Design the fixed frame of a small linkage that carries a robot tongue to and fro. It holds the drive servo and three link pivots.

Datum: middle of the base plate's front edge, on its top face; x across, y rearward, z up, in mm.

- Base plate: M2.5 threads at (±10, 38) and (±10, 104).
- Pivots: M3 screws along x at y = 12, z = 13.5 on both sides, and at y = 82, z = 13.5 on the −x side. Their bushes seat at x = ±24; each carries up to 20 N.
- Servo: case 40 x 20, from y = 52 to 92, lying from x = −10.5, with its shaft toward +x at y = 82, z = 13.5. Its ears seat at x = 18.5, with M3 screws at y = 48 and 96, z = 8.5 and 18.5. Its gear cover runs from y = 58 to 92 and reaches x = 24. Peak torque 0.5 N m.
- The servo must come out without the pivots being disturbed.
- Links sweep past at x = ±25; a carriage passes 25 above the plate.
- Five a year, used indoors.

The pivots want two side walls and the servo wants a bed between them, so the frame is an open trough, 48 mm wide and 23.5 high. It is printed in PLA on its floor, with 3 mm walls.

The servo drops in from above onto a bed 3.5 mm high, and its gear cover slides down a notch in the near wall. Pads behind the ears thicken that wall to 5.5 mm. The threaded inserts sit in its outer face, so the screws pull them into the wall, not out of it. The heads are on the inside, and four 6.2 mm holes in the far wall let screws and driver through.

The servo's torque makes a couple of about 0.5/0.048 = 10 N on the two pairs of screws. The pivots also get M3 inserts, since threads in PLA would wear. Two cross ribs, 6.5 mm high, take the base screws. The front end slopes down to 17 mm.

The model, in build123d:

```python
"""Frame."""

from build123d import *

CUT = Mode.SUBTRACT
PLAY = 0.3
M25_CLEAR = 2.9
M3_CLEAR = 3.4
INSERT_D, INSERT_L = 4, 3  # heat-set insert M3
DRIVER_HOLE = 6.2  # passes a driver and the head of an M3 screw
SERVO_W, SERVO_L, SERVO_END = 20, 40, 10
SERVO_SEAT = 29
SERVO_COVER_END = 24
SERVO_HOLES = (10, 48)
SERVO_MID = SERVO_L / 2 - SERVO_END
DISC_UNDER = 39.5
PIVOT_Y, PIVOT_H, PIVOT_SPAN = 12, 13.5, 70
LINK_T = 4
LINK_GAP = 1
FRAME_W, FRAME_H, FRAME_WALL, FRAME_FRONT = 48, 23.5, 3, 5
FRAME_NOSE_H, FRAME_RAMP = 17, 40
FRAME_REAR = 108
RIB_W, RIB_H, RIB_YS, FRAME_SCREW_X = 8, 6.5, (38, 104), 10
SIDE = FRAME_W / 2
LINK_X = SIDE + LINK_GAP
CRANK_Y = PIVOT_Y + PIVOT_SPAN
REACH_SERVO_X = LINK_X + LINK_T - DISC_UNDER


def mirrored(*points):
    return [(side * x, y) for x, y in points for side in (-1, 1)]


FRAME_SCREWS = mirrored(*[(FRAME_SCREW_X, y) for y in RIB_YS])
SERVO_SCREWS = mirrored(*[(SERVO_HOLES[0] / 2, SERVO_MID + side * SERVO_HOLES[1] / 2) for side in (-1, 1)])
REACH_SCREWS = [(CRANK_Y - y, PIVOT_H + x) for x, y in SERVO_SCREWS]
LINK_FEET = [(1, PIVOT_Y), (-1, PIVOT_Y), (-1, CRANK_Y)]
OUT = (1, 0, 0)
IN = (-1, 0, 0)


def span(a0, a1, b0, b1, radius=0, mode=Mode.ADD):
    """A rectangle from a0 to a1 and b0 to b1 in the open sketch."""
    with Locations(((a0 + a1) / 2, (b0 + b1) / 2)):
        if radius:
            RectangleRounded(abs(a1 - a0), abs(b1 - b0), radius, mode=mode)
        else:
            Rectangle(abs(a1 - a0), abs(b1 - b0), mode=mode)


def rod(d, z0, z1, points=((0, 0),), mode=Mode.ADD):
    """Cylinders along z in the open part."""
    with Locations(*[(x, y, (z0 + z1) / 2) for x, y in points]):
        Cylinder(d / 2, abs(z1 - z0), mode=mode)


def bore(mouth, inward, d, depth, lead_in=0):
    """A hole in the open part, from the middle of its mouth."""
    with Locations(Plane(mouth, z_dir=inward)):
        Cylinder(d / 2, depth, align=(Align.CENTER, Align.CENTER, Align.MIN), mode=CUT)
        if lead_in:
            Cone(d / 2 + lead_in, d / 2, lead_in, align=(Align.CENTER, Align.CENTER, Align.MIN), mode=CUT)


inner, seat = SIDE - FRAME_WALL, REACH_SERVO_X + SERVO_SEAT
case_front, case_rear = CRANK_Y + SERVO_END - SERVO_L - PLAY, CRANK_Y + SERVO_END + PLAY
with BuildPart() as frame:
    with BuildSketch(Plane.YZ):
        Polygon((FRAME_FRONT, 0), (FRAME_REAR, 0), (FRAME_REAR, FRAME_H), (FRAME_RAMP, FRAME_H), (FRAME_FRONT, FRAME_NOSE_H), align=None)
    extrude(amount=SIDE, both=True)
    with BuildSketch(Plane.XY.offset(FRAME_WALL)):
        span(-inner, inner, 0, FRAME_REAR)
    extrude(amount=FRAME_H, mode=CUT)
    chamfer(frame.edges().filter_by(Axis.X).group_by(Axis.Y)[0].filter_by_position(Axis.Z, 1, FRAME_WALL + 1), 1)  # lip of the floor
    with BuildSketch():  # ribs for the screws
        for y in RIB_YS:
            span(-inner, inner, y - RIB_W / 2, y + RIB_W / 2)
    extrude(amount=RIB_H)
    rod(M25_CLEAR, 0, RIB_H, FRAME_SCREWS, CUT)
    with BuildSketch():  # the servo lies on this bed
        span(REACH_SERVO_X, seat, case_front, case_rear)
    extrude(amount=PIVOT_H - SERVO_W / 2)
    with BuildSketch():  # pads for the servo's ears
        span(seat, inner, RIB_YS[0] + RIB_W / 2, case_front)
        span(seat, inner, case_rear, RIB_YS[1] - RIB_W / 2)
    extrude(amount=FRAME_H)
    with BuildSketch(Plane.YZ.offset(inner)):  # the gear cover drops into this notch
        span(CRANK_Y - SERVO_COVER_END - PLAY, case_rear, PIVOT_H - SERVO_W / 2 - PLAY, 2 * FRAME_H, radius=5)
    extrude(amount=FRAME_WALL, mode=CUT)
    for side, y in LINK_FEET:
        bore((side * SIDE, y, PIVOT_H), (-side, 0, 0), INSERT_D, INSERT_L)
    for y, z in REACH_SCREWS:
        bore((SIDE, y, z), IN, INSERT_D, INSERT_L)
        bore((SIDE, y, z), IN, M3_CLEAR, SIDE - seat)
        bore((-SIDE, y, z), OUT, DRIVER_HOLE, FRAME_WALL)  # the servo's screws go in through the far wall

result = frame.part
```
